Valves and electrics of a sprue picker ride on the back of its cast body. One carrier should hold them all.

Positions are across from the body's centreline and up from its sole.
- Body: four faced pads with M5 threads at -34 and 44 across, 72 and 150 up.
- Circuit board: 68 × 112 mm, on four M3 standoffs 10 mm high, 60 × 104 mm apart.
- Valve manifold: 68 × 62 mm, 0.6 kg with its valves, on two M4 screws 48 mm apart. Its tubes need open space.
- A round control socket (24 mm thread) and an M25 cable gland lead into the board's space from above.
- A removable sheet cover closes the rest of the board's space, 40 mm deep, with two M4 screws from the left.
- To the right, a moving air cylinder comes as near as 99 mm across. Nothing may touch it.

300 a year, in oil mist and dust.

The carrier is a flat back with two flanges, which suits laser-cut and bent sheet: no tooling, and every hole in the flat is cut in one go. 2 mm DC01 is stiff enough for 0.6 kg of valves and holds pressed-in nuts and standoffs.

Board and manifold sit side by side, so the plate runs from -60 to 96 mm across and from 46 to 190 up. The right edge stops 3 mm short of the moving cylinder. The manifold overhangs that edge by 2 mm, to 98, and so clears the cylinder by only 1 mm across. That is enough: the cylinder is round and its nearest side lies further forward, which leaves over 10 mm between the two.

The top is bent back 40 mm as a roof over the board only. It carries the socket and gland, in 24.4 and 25.4 mm holes, and keeps falling dust off the board. The manifold's side has no roof, so its tubes stay free.

The left edge is bent into a 22 mm lip with two holes for M4 clinch nuts, which take the cover's screws. Roof and lip both stop short of their shared corner, so the two bends do not collide. A roof as narrow as its bend would end 6 mm short of the cover's left wall and leave a slot 6 × 40 mm where oil mist and dust get into the board's space. So from 6 mm behind the pads' faces to its rear edge the roof widens to -59.7 across, 0.3 mm from that wall. Its rear corners are rounded 1 mm to clear the cover's bends. The notch left at the shared corner, 6 × 6 mm, is closed with a pad of oil-proof foam, 12 mm square and 6 mm thick, glued under the roof; the lip's top edge squeezes it to 4 mm. Two more clinch nuts hold the manifold, so no loose nuts are needed behind the plate.

CAD program (FreeCAD, mm):

```python
"""Valve plate."""

import math

import FreeCAD as App
import Part
from FreeCAD import Vector

RIGHT, LEFT, BACK, FRONT, UP, DOWN = Vector(1, 0, 0), Vector(-1, 0, 0), Vector(0, 1, 0), Vector(0, -1, 0), Vector(0, 0, 1), Vector(0, 0, -1)
CLEARANCE = {3: 3.4, 4: 4.5, 5: 5.5, 6: 6.6, 8: 9, 10: 11, 12: 13}
PAD_X = (-34, 44)
PAD_Z = (72, 150)
VALVE_PLATE_T, VALVE_PLATE_R, VALVE_PLATE_X, VALVE_PLATE_Z = 2, 2, (-60, 96), (46, 190)  # the swing cylinder leans past its right edge
BOX_RIGHT = 24
BOX_D = 40
BOX_LIP = 22
BOX_SCREW_Y = 15
BOX_SCREW_Z = (70, 155)
SOCKET_X = -36
SOCKET_D = 24
BOX_GLAND_X = 0
BOX_GLAND_D = 25
BOX_HOLE_Y = 23
BOARD_W = 68
BOARD_H = 112
BOARD_AT = (-16, 106)
BOARD_INSET = 4
MANIFOLD_AT = (64, 111)
MANIFOLD_SCREW = (24, -25)


def rod(d, at, way, length):
    return Part.makeCylinder(d / 2, length, Vector(*at), way)


def block(x, y, z):
    return Part.makeBox(x[1] - x[0], y[1] - y[0], z[1] - z[0], Vector(x[0], y[0], z[0]))


def both(half):
    return (-half, half)


def bent(start, corner, end, thickness, radius):
    """The section of a sheet whose outside follows the points, with a square bend at the corner."""
    a = (start - corner).normalize()
    b = (end - corner).normalize()
    outer = radius + thickness
    center = corner + (a + b) * outer
    middle = (a + b) * (1 / math.sqrt(2))
    outer_a, outer_b = corner + a * outer, corner + b * outer
    inner_a, inner_b = outer_a + b * thickness, outer_b + a * thickness
    start_in, end_in = start + b * thickness, end + a * thickness
    edges = [
        Part.LineSegment(start, outer_a).toShape(),
        Part.Arc(outer_a, center - middle * outer, outer_b).toShape(),
        Part.LineSegment(outer_b, end).toShape(),
        Part.LineSegment(end, end_in).toShape(),
        Part.LineSegment(end_in, inner_b).toShape(),
        Part.Arc(inner_b, center - middle * radius, inner_a).toShape(),
        Part.LineSegment(inner_a, start_in).toShape(),
        Part.LineSegment(start_in, start).toShape(),
    ]
    return Part.Face(Part.Wire(edges))


BOARD_HOLES = [(x, y) for x in both(BOARD_W / 2 - BOARD_INSET) for y in both(BOARD_H / 2 - BOARD_INSET)]
PLATE_SCREWS = [rod(CLEARANCE[5], (x, VALVE_PLATE_T, z), FRONT, VALVE_PLATE_T) for x in PAD_X for z in PAD_Z]
STANDOFF_HOLES = [rod(4.2, (BOARD_AT[0] + x, 0, BOARD_AT[1] + z), BACK, VALVE_PLATE_T) for x, z in BOARD_HOLES]
MANIFOLD_NUTS = [rod(5.4, (MANIFOLD_AT[0] + x, 0, MANIFOLD_AT[1] + MANIFOLD_SCREW[1]), BACK, VALVE_PLATE_T) for x in both(MANIFOLD_SCREW[0])]
BOX_NUTS = [rod(5.4, (VALVE_PLATE_X[0] + VALVE_PLATE_T, BOX_SCREW_Y, z), LEFT, VALVE_PLATE_T) for z in BOX_SCREW_Z]
ROOF_HOLES = [rod(d + 0.4, (x, BOX_HOLE_Y, VALVE_PLATE_Z[1]), DOWN, VALVE_PLATE_T) for x, d in ((SOCKET_X, SOCKET_D), (BOX_GLAND_X, BOX_GLAND_D))]
PLATE_BEND = VALVE_PLATE_T + VALVE_PLATE_R
ROOF_X = (VALVE_PLATE_X[0] + PLATE_BEND + 2, BOX_RIGHT - 0.3)
ROOF_LEFT, ROOF_WIDE_Y, ROOF_R = VALVE_PLATE_X[0] + 0.3, PLATE_BEND + 2, 1  # behind its bend the roof reaches out to the cover's left wall; foam closes the notch
LIP_Z = (VALVE_PLATE_Z[0], VALVE_PLATE_Z[1] - PLATE_BEND - 2)

(left, right), (low, high) = VALVE_PLATE_X, VALVE_PLATE_Z
plate = block((left + PLATE_BEND, right), (0, VALVE_PLATE_T), (low, high - PLATE_BEND))

roof_bend = bent(
    Vector(ROOF_X[0], 0, high - 2 * PLATE_BEND),
    Vector(ROOF_X[0], 0, high),
    Vector(ROOF_X[0], ROOF_WIDE_Y, high),
    VALVE_PLATE_T, VALVE_PLATE_R,
).extrude(RIGHT * (ROOF_X[1] - ROOF_X[0]))

roof = block((ROOF_LEFT, ROOF_X[1]), (ROOF_WIDE_Y, BOX_D), (high - VALVE_PLATE_T, high))
back_corners = [
    e for e in roof.Edges
    if abs(e.CenterOfMass.y - BOX_D) < 0.01 and abs(e.CenterOfMass.z - (high - VALVE_PLATE_T / 2)) < 0.01
]
roof = roof.makeFillet(ROOF_R, back_corners)

lip = bent(
    Vector(left + 2 * PLATE_BEND, 0, LIP_Z[0]),
    Vector(left, 0, LIP_Z[0]),
    Vector(left, BOX_LIP, LIP_Z[0]),
    VALVE_PLATE_T, VALVE_PLATE_R,
).extrude(UP * (LIP_Z[1] - LIP_Z[0]))

part = plate.multiFuse([roof_bend, roof, lip]).removeSplitter()
part = part.cut([*PLATE_SCREWS, *STANDOFF_HOLES, *MANIFOLD_NUTS, *BOX_NUTS, *ROOF_HOLES])

result = part.removeSplitter()
Part.show(result)
```
